This hub joins a motor shaft to a rotor that users pull off by hand with under 40 N, yet which must stay on at 7,000 rpm when an unmatched tube pulls 73 N sideways. From the hub's foot upward in mm: the 3.17 shaft is knurled to 6.5, then has a flat 1.1 from its axis up to its end at 13. The rotor's bore tapers 12 degrees a side to radius 7.5 at 13.5. Two opposed keys, 2.8 wide and starting at radius 5.8, hang from there down to 5.5 and narrow by 3 degrees a side. Above lies a plate to 16 with a hole of radius 7.5, cut on one key's side by a flat 3.6 from the axis, square to the line through the keys. A rubber lip, radius 7.5 to 8.8, ends 2 below the foot and must stay dry. Quantity: 20,000 a year.

The hub needs springs, a cone and a grip on the shaft. Acetal does all three in one moulding, with a slide under each barb.

The cone centres the rotor; at 12 degrees a side it doesn't jam. The 73 N lifts the rotor with 73 x tan 12° = 16 N at most. Two prongs, 2.2 mm thick and 6.9 wide, pass through the plate's hole and hook over its edge. Their barbs slope 30 degrees where they hold, so they pull the rotor down, and 45 degrees further out, so a hand can free it at an estimated 27 N.

The prongs start low, at 2.5 mm. Over about 13.5 mm, the 1 mm bend that frees the rotor strains them 1.8%. The post round the shaft stops them if they are pinched further. Slots take the keys with 0.1 mm a side.

The bore is 0.04 mm under the shaft, with a D above. The foot reaches out to radius 10.4 and has a drip groove, whose outer edge lies beyond the lip.

The model, in CadQuery:

```python
"""Hub, with its foot at z = 63. Outside, it is the same both ways round. The barbs' slopes pull the rotor on to the taper, and harder as spin throws them outward; their steeper outer ramps let a hand pull it off."""

from math import radians, sqrt, tan
import cadquery as cq

WALL = 2.5
SIDES = (1, -1)
SEAT_Z = 63
BOSS_Z = 79
BORE_R = 7.5
BORE_Z = BOSS_Z - WALL
FLAT_Y = -3.6
TAPER = 12
TAPER_Z = 74.5
KEY_W = 2.8
KEY_R = 5.8
PRONG_X = 4.4
PRONG_T = 2.2
PRONG_ROOT = 65.5
PRONG_Z = 87
BARB_R = 8.1
BARB_SLOPE, BARB_KNEE, BARB_RAMP, PRONG_PRELOAD = 30, 7.7, 45, 0.4
SHAFT_D = 3.17
SHAFT_FLAT = 1.1
SHAFT_PRESS = 0.04
FLAT_Z = 69.5
SHAFT_Z = 76


def turned(points):
    """An outline of (radius, z), revolved about Z."""
    return cq.Workplane("XZ").polyline(points).close().revolve(360, (0, 0, 0), (0, 1, 0))


def block(x, y, z, draft=0):
    """A box over the spans x and y, which narrows by its draft from z[0] up to z[1]."""
    base = cq.Workplane("XY", origin=(sum(x) / 2, sum(y) / 2, z[0])).rect(x[1] - x[0], y[1] - y[0])
    return base.extrude(z[1] - z[0], taper=draft) if draft else base.extrude(z[1] - z[0])


def slot(x, y, z, draft):
    """A cutter over the spans x and y, which narrows by its draft from z[0] down to z[1]."""
    width, depth, h = abs(x[1] - x[0]), abs(y[1] - y[0]), z[0] - z[1]
    inset = 2 * h * tan(radians(draft))
    return (
        cq.Workplane("XY", origin=(sum(x) / 2, sum(y) / 2, z[0]))
        .rect(width, depth)
        .workplane(offset=-h)
        .rect(width - inset, depth - inset)
        .loft()
    )


def span(half):
    return (-half, half)


def on_taper(z, out=0):
    return (BORE_R + (BORE_Z - z) * tan(radians(TAPER)) + out, z)


half, slope = -FLAT_Y - 0.15, tan(radians(BARB_SLOPE))
knee_z = BOSS_Z + (BARB_KNEE - BORE_R) * slope
ridges = [p for k in range(3) for p in ((6.6 - 0.3 * k, 83.6 + 1.1 * k), (7 - 0.3 * k, 83.9 + 1.1 * k), (6.9 - 0.3 * k, 84.4 + 1.1 * k))]
barb = turned([
    (0, BOSS_Z - 1.5 * slope),
    (BORE_R - 1.5, BOSS_Z - 1.5 * slope),
    (BARB_KNEE, knee_z),
    (BARB_R, knee_z + (BARB_R - BARB_KNEE) * tan(radians(BARB_RAMP))),
    (BARB_R, BOSS_Z + 1),
    *ridges,
    (5.9, PRONG_Z),
    (0, PRONG_Z),
])

# drawn free, further out than it sits
prong = (
    barb.translate((PRONG_PRELOAD, 0, 0))
    .union(block((PRONG_X, PRONG_X + PRONG_T), span(half), (PRONG_ROOT, BOSS_Z)))
    .intersect(block((PRONG_X, 12), span(half), (PRONG_ROOT, PRONG_Z), 0.5))
)

# Taper, slotted for the prongs and the rotor's keys; its rim has a drip groove and overhangs the rubber lip
hub = turned([
    (0, SEAT_Z),
    (8, SEAT_Z),
    (8.2, SEAT_Z + 0.7),
    (9, SEAT_Z + 0.7),
    (9.2, SEAT_Z),
    on_taper(SEAT_Z),
    on_taper(TAPER_Z - 0.5),
    on_taper(TAPER_Z, -0.4),
    (0, TAPER_Z),
])
hub = hub.cut(slot(span(12), span(half + 1.1), (TAPER_Z, PRONG_ROOT), 0.5))
hub = hub.union(block(span(1.2), span(KEY_R), (PRONG_ROOT, TAPER_Z), 0.5))
for s in SIDES:
    hub = hub.cut(slot(span(KEY_W / 2 + 0.1), (s * (KEY_R - 0.3), s * 12), (BORE_Z, PRONG_ROOT), 3))

# its head stops the pinched prongs
peg_r, peg_z = 6.2 / 2, BOSS_Z - 0.2
hub = hub.union(turned([
    (0, PRONG_ROOT),
    (peg_r + (peg_z - PRONG_ROOT) * tan(radians(0.5)), PRONG_ROOT),
    (peg_r, peg_z),
    (0, peg_z),
]))
for angle in (0, 180):
    hub = hub.union(prong.rotate((0, 0, 0), (0, 0, 1), angle))

bore = (SHAFT_D - SHAFT_PRESS) / 2
hub = hub.cut(turned([(0, SEAT_Z), (bore + 0.4, SEAT_Z), (bore, PRONG_ROOT), (bore, FLAT_Z + 0.7), (0, FLAT_Z + 0.7)]))
flat = SHAFT_FLAT - SHAFT_PRESS / 2
flat_half = sqrt(bore**2 - flat**2)
hub = hub.cut(
    cq.Workplane("XY", origin=(0, 0, FLAT_Z))
    .moveTo(flat, flat_half)
    .threePointArc((-bore, 0), (flat, -flat_half))
    .close()
    .extrude(SHAFT_Z - FLAT_Z)
)

result = hub
```
